Please design the barrel of a balancing cylinder; we build 120 a year. The cylinder doubles as the beam of a lifting link, so the barrel is structure as well as pressure vessel.

A 100 mm piston, 24 mm thick, travels 92 mm in it on a low-friction nitrile seal and an acetal band. A cap closes each end. Each cap's spigot enters 8 mm with an O-ring, and a stop ring stands 1.5 mm proud of it. Each cap also has a 5 mm dowel, 54 mm from the axis, reaching 8 mm past the barrel's end face; both dowels lie in one plane on the same side and set the caps square to each other.

Four M10 tie bolts on an 89 mm square run outside and clamp the barrel with about 90 kN. Air is at 0.7 MPa at most. The link twists with up to 320 N m. The operator feels any friction by hand.

Length follows from what must fit inside: 92 of travel, 24 of piston, 16 of spigots and 3 of stop rings make 135 mm. I take 136, which leaves 1 mm.

Pressure hardly loads the wall: 0.7 × 50 / 5 gives 7 MPa. The clamping does. A 5 mm wall, less its chamfers, seats on a ring 3.5 mm wide, and 90 kN makes about 78 MPa there. The same wall gives the dowels something to bear on. Their keyways, 5.1 mm wide, are open to the outside and leave 1.45 mm towards the bore, so they don't break into it. The outside, 110 mm, stays 2.9 mm clear of the tie bolts.

Drawn 6061 tube is faced and chamfered; the 1 mm chamfer inside leads the seals in. Both keyways are milled in one set-up, which keeps them in line. The bore is honed to Ra 0.2 and then hard anodised, for low friction and a hard running face.

CAD program (CadQuery, mm):

```python
"""Lower tube."""

import cadquery as cq

LEAD = 0.5  # lead-in chamfer
CLOCK_D = 5
CLOCK_IN = 8
BORE = 100
PLAY = 0.1
TUBE_LENGTH = 136
TUBE_T = 5
TUBE_KEY = 4  # from the bore to the dowel that clocks each cap to the tube

r = BORE / 2

tube = (
    cq.Workplane("XY")
    .circle(r + TUBE_T)
    .circle(r)
    .extrude(TUBE_LENGTH)
    .edges("%CIRCLE")
    .edges(cq.selectors.RadiusNthSelector(0))
    .chamfer(1)
    .edges("%CIRCLE")
    .edges(cq.selectors.RadiusNthSelector(-1))
    .chamfer(LEAD)
)

# One in each end, in line, seen from outside; they take the caps' dowels.
width = CLOCK_D + PLAY
tube_keyways = (
    cq.Workplane("YZ", origin=(r + TUBE_KEY - width / 2, 0, 0))
    .pushPoints([(0, 0), (0, TUBE_LENGTH)])
    .slot2D(2 * CLOCK_IN + width, width, 90)
    .extrude(TUBE_T)
)

result = tube.cut(tube_keyways)
```
